Service shops must be able to trim a pipette's delivered volume to 1 µL. They do it by raising or lowering the plunger's first stop, a flanged sleeve 19.6 mm across with a 12 mm bore. A spring pushes that sleeve up with 13 N, and your part holds it down at z 0.

The handle offers an M22 x 1 internal thread from z 4.5 to 11.5 and a plain 20 mm bore below it. A plunger stem, up to 11.7 mm thick here, slides 18 mm through the middle and must not rub. The button above it comes down to z 18.

The piston's area is 67.5 mm². The adjustment is made from above with a pin spanner and must then stay put through years of thumb strokes; a bought O-ring, 17 x 1.5 mm, is available as a brake. We build 100,000 a year.

One turn of the M22 x 1 thread moves the stop 1 mm, or 67.5 µL, so 1 µL is a turn of 5.3°: easy to set with a spanner.

The nut is moulded in POM, 12.5 mm tall. The upper 7 mm is threaded. Below it a plain 19.6 mm nose enters the 20 mm bore and carries the O-ring in a groove 2 mm wide and 17.5 mm across. The gap of about 1.25 mm squeezes the 1.5 mm cord by some 17%, and its friction holds the setting.

The bore narrows from 12.0 mm at the top to 11.8 mm at the bottom and leaves about 0.3 mm on the diameter around the stem. Six slots, 6 x 2 mm and 7 mm deep, take the spanner and also core out the thick ring between bore and thread. The thread is formed in a ring that unscrews, and two slides form the groove.

The part in FreeCAD (millimetres):

```python
"""Calibration nut."""

from math import radians, tan
import FreeCAD as App
import Part
from FreeCAD import Vector

DRAFT = 0.5  # also on the plunger's stem
SLOPE = tan(radians(DRAFT))
PLAY = 0.2
STOP_BORE = 20
STEM_D = 11.8
CAL_D = 22
CAL_H = 12.5
CAL_THREAD_L = 7
GROOVE_D = 17.5
GROOVE_W = 2
GROOVE_LIP = 1
CAL_SLOTS, CAL_SLOT_R, CAL_SLOT_L, CAL_SLOT_W = 6, 8.3, 6, 2


def pin(d, wide, narrow):
    """A drafted peg or cored hole, d across at height wide."""
    length = abs(narrow - wide)
    return Part.makeCone(d / 2, d / 2 - SLOPE * length, length, Vector(0, 0, wide), Vector(0, 0, narrow - wide))


def slot(r, z):
    """Outline of a spanner pocket at height z, with ends of radius r."""
    x = CAL_SLOT_R
    y = (CAL_SLOT_L - CAL_SLOT_W) / 2
    a, b = Vector(x + r, -y, z), Vector(x + r, y, z)
    c, d = Vector(x - r, y, z), Vector(x - r, -y, z)
    return Part.Wire([
        Part.LineSegment(a, b).toShape(),
        Part.Arc(b, Vector(x, y + r, z), c).toShape(),
        Part.LineSegment(c, d).toShape(),
        Part.Arc(d, Vector(x, -y - r, z), a).toShape(),
    ])


nut = Part.makeCylinder(CAL_D / 2, CAL_THREAD_L, Vector(0, 0, CAL_H - CAL_THREAD_L))
nut = nut.fuse(pin(STOP_BORE - 2 * PLAY, CAL_H - CAL_THREAD_L, 0))

# groove of the brake ring
groove = Part.makeCylinder(CAL_D / 2, GROOVE_W, Vector(0, 0, GROOVE_LIP))
groove = groove.cut(Part.makeCylinder(GROOVE_D / 2, GROOVE_W, Vector(0, 0, GROOVE_LIP)))
nut = nut.cut(groove)
nut = nut.cut(pin(STEM_D + PLAY, CAL_H, 0))

# pockets for the pin spanner
floor = GROOVE_LIP + GROOVE_W + 2.5
shrink = (CAL_H - floor) * tan(radians(1))
pocket = Part.makeLoft([slot(CAL_SLOT_W / 2 - shrink, floor), slot(CAL_SLOT_W / 2, CAL_H)], True, True)
for i in range(CAL_SLOTS):
    nut = nut.cut(pocket.rotated(Vector(0, 0, 0), Vector(0, 0, 1), i * 360 / CAL_SLOTS))

result = nut.removeSplitter()
Part.show(result)
```
